This part throws a 25 g toy driver off his seat. Heights are from the floor with the part fully up, on its own axis, in mm.

It slides 12 down to its latch and 1 further, in a bore that narrows from 12.0 at z 8.5 to 11.6 at z 31.2, with side slots 3.7 to 3.3 wide, out to at least ±10.2. Upward, the seat's underside stops it at z 31.5. The seat's peg above has a 3.6 square hole, top at z 41.5; the driver's socket must find the tip 1.5 above that when latched. A spring, 8.6 outside, stands at z 8.5 and must be 21.5 long with the part up, 9.5 latched, where it gives 4.9 N. Two latch fingers at 7.5 to 10 either side of the axis reach 1.2 over the front of whatever they hold, with their catch faces at z 18.05.

Children pull the tip with 90 N and push it with 110 N, down onto the chassis at z 8.5. We build 200,000 a year.

A cup, two lugs and a post answer the spring, the latch and the driver in turn.

The cup is 11.4 mm across and 10 mm high, long enough to guide. Its 9.2 mm bore swallows the spring, which saves height, and its 1.5 mm roof puts the spring's end at z = 30, as asked. The roof's rim meets the seat and keeps the part captive.

The lugs are 3 mm wide and reach 10 mm out, the full width of the fingers. Their tops are at z = 30, so 12 mm down they lie at 18, 0.05 mm under the catches.

The post is 3.4 mm square at its root and ends at z = 55: latched, that is 43, or 1.5 mm above the peg. Draft leaves about 8.7 mm² at the tip, so a 90 N pull gives 10 MPa and a 110 N push 13 MPa.

Glass-filled nylon keeps so slim a post stiff. The mould parts under the lugs, so their catch faces carry no flash.

The part in build123d (millimetres):

```python
"""Plunger."""

from build123d import *

DRAFT = 1
SEAT_Z = 33
SEAT_T = 1.5
POST_TOP = 55
POST_W = 3.4
CUP_D, CUP_BORE, CUP_H, LUG_X, LUG_W, LUG_Z = 11.4, 9.2, 10, 10, 3, (23.5, 30)
CUP_TOP = SEAT_Z - SEAT_T


def drafted(sketch, amount, mode=Mode.ADD, draft=DRAFT):
    """Extrudes a sketch along its normal, or against it, narrowing by the draft."""
    solids = []
    for face in sketch.faces():
        plane = Plane(face.center(), z_dir=face.normal_at())
        prism = Solid.extrude_taper(plane.to_local_coords(face), (0, 0, abs(amount)), draft)
        solids.append((prism if prism.center().Z * amount > 0 else prism.mirror(Plane.XY)).moved(plane.location))
    return add(solids, mode=mode)


def ribs(spans, root, tip, mode=Mode.ADD, draft=0.6, plane=Plane.XY):
    """Ribs or pockets (x0, x1, y0, y1) that narrow from the root to the tip."""
    with BuildSketch(plane.offset(root)) as plan:
        for x0, x1, y0, y1 in spans:
            with Locations(((x0 + x1) / 2, (y0 + y1) / 2)):
                Rectangle(abs(x1 - x0), abs(y1 - y0))
    return drafted(plan.sketch, tip - root, mode, draft)


def bosses(points, d, root, tip, mode=Mode.ADD, draft=0.6, plane=Plane.XY):
    """Bosses or cored holes, d across at the root, that narrow to the tip."""
    with BuildSketch(plane.offset(root)) as plan:
        with Locations(*points):
            Circle(d / 2)
    return drafted(plan.sketch, tip - root, mode, draft) if draft else extrude(plan.sketch, tip - root, mode=mode)


foot = CUP_TOP - CUP_H
with BuildPart() as plunger:  # cup, lugs and post
    bosses([(0, 0)], CUP_D, foot, CUP_TOP)
    ribs([(-LUG_X, LUG_X, -LUG_W / 2, LUG_W / 2)], *LUG_Z)
    bosses([(0, 0)], CUP_BORE, foot, CUP_TOP - SEAT_T, Mode.SUBTRACT)
    ribs([(-POST_W / 2, POST_W / 2, -POST_W / 2, POST_W / 2)], CUP_TOP, POST_TOP, draft=0.55)
    fillet(plunger.edges().group_by(Axis.Z)[-1], 0.5)

result = plunger.part
```
